A gripper for 2,000 kg castings has two parallel side plates standing on a round flange. When the gripper is rolled so that the weight acts across the plates, they bend in their weak direction. Each needs a stiffener on its outer face. Datum: flange face and gripper axis.

- Side plates: 25 mm thick, outer faces 75 mm from the axis; 244 mm wide at the flange, 144 mm from 60 to 190 mm, then widening to 157 mm at 215 mm and 228 mm at 280 mm.
- Flange radius: 148 mm.
- Nearest flange bolts: M20, 30 mm to each side of the plate's centreline and 121 mm out. A socket of 21 mm radius must fit.
- Load: each plate carries half the casting, 590 mm from the flange.
- Quantity: 24 a year.

Half the casting gives each plate 9.8 kN × 0.59 m = 5.8 kNm at the flange. Where it narrows to 144 mm, the bare 25 mm plate would reach about 350 MPa, its yield. A rib turns plate and rib into a T section.

I make it 72 mm high, which ends at radius 147, just inside the flange. At the root the stress at the rib's outer edge is then about 145 MPa. It is 16 mm thick: 8 mm a side from the centreline leaves 22 mm to the bolt's axis, enough for the socket but with only 1 mm over for weld. A fillet at the rib's foot would foul the socket, so the foot has a 7 mm bevel at 45 degrees on both sides. It is welded right through to the flange and ground flush beside the bolts.

The rib is 280 mm long. It keeps its full 72 mm up to 100 mm from the flange and then slopes down to 10 mm at its tip, so the stiffness fades out and does not stop at a step. Beyond the tip the plate alone carries about 130 MPa. The weak spot is the rib's low end: 40 mm before the tip, plain bending gives about 250 MPa at its edge. A rib 215 mm long, sloping from 20 mm on, would reach about 350 MPa at its low end. That is yield under the rated load alone, and a proof load would go past it. At 280 mm the rib still clears the jaw pins' keepers, whose nearest corners lie 287 mm from the flange and 18 mm off the centreline. The low end must still be inspected after the proof load. The rib is laser-cut from S355, bevelled at the foot and welded to plate and flange.

CAD program (build123d, mm):

```python
"""Gripper rib. X runs along the gripper from the flange's face, Y outward from the side plate's outer face, which lies 75 mm from the gripper's axis; the thickness runs up from Z = 0 and is not centred."""

import math
from build123d import *

FINGER_RIB = (280, 72, 16)
FULL_HEIGHT_TO, FOOT_BEVEL = 100, 7  # from the flange; at 45 degrees on both sides


def closed(stations):
    """A face from (start, middle, end) arcs and lone points, with straight lines between them."""
    with BuildSketch() as sketch:
        with BuildLine():
            for here, after in zip(stations, [*stations[1:], stations[0]]):
                if len(here) == 3:
                    ThreePointArc(*here)
                if (after[0] - here[-1]).length > 1e-6:
                    Line(here[-1], after[0])
        make_face()
    return sketch.sketch if sketch.sketch.faces()[0].normal_at().Z > 0 else Sketch([-sketch.sketch.faces()[0]])


def outline(*points):
    """A polygon of (x, y) or (x, y, corner radius)."""
    spots, stations = [Vector(*tuple(p)[:2]) for p in points], []
    for k, (point, spot) in enumerate(zip(points, spots)):
        radius = tuple(point)[2] if len(tuple(point)) > 2 else 0
        back, on = (spots[k - 1] - spot).normalized(), (spots[(k + 1) % len(spots)] - spot).normalized()
        half = math.radians(back.get_angle(on)) / 2
        run, rise = radius / math.tan(half), radius / math.sin(half) - radius
        stations.append((spot + back * run, spot + (back + on).normalized() * rise, spot + on * run) if radius else (spot,))
    return closed(stations)


def slab(sketch, thickness, start=0, mode=Mode.ADD):
    extrude(Pos(0, 0, start) * sketch, thickness, dir=(0, 0, 1), mode=mode)


length, high, thickness = FINGER_RIB
with BuildPart() as rib:
    slab(outline((0, 0), (length, 0), (length, 10), (FULL_HEIGHT_TO, high), (0, high)), thickness)
    chamfer(rib.faces().sort_by(Axis.X)[0].edges().filter_by(Axis.Y), FOOT_BEVEL)  # for the weld to the flange, ground flush beside the bolts

result = rib.part
```
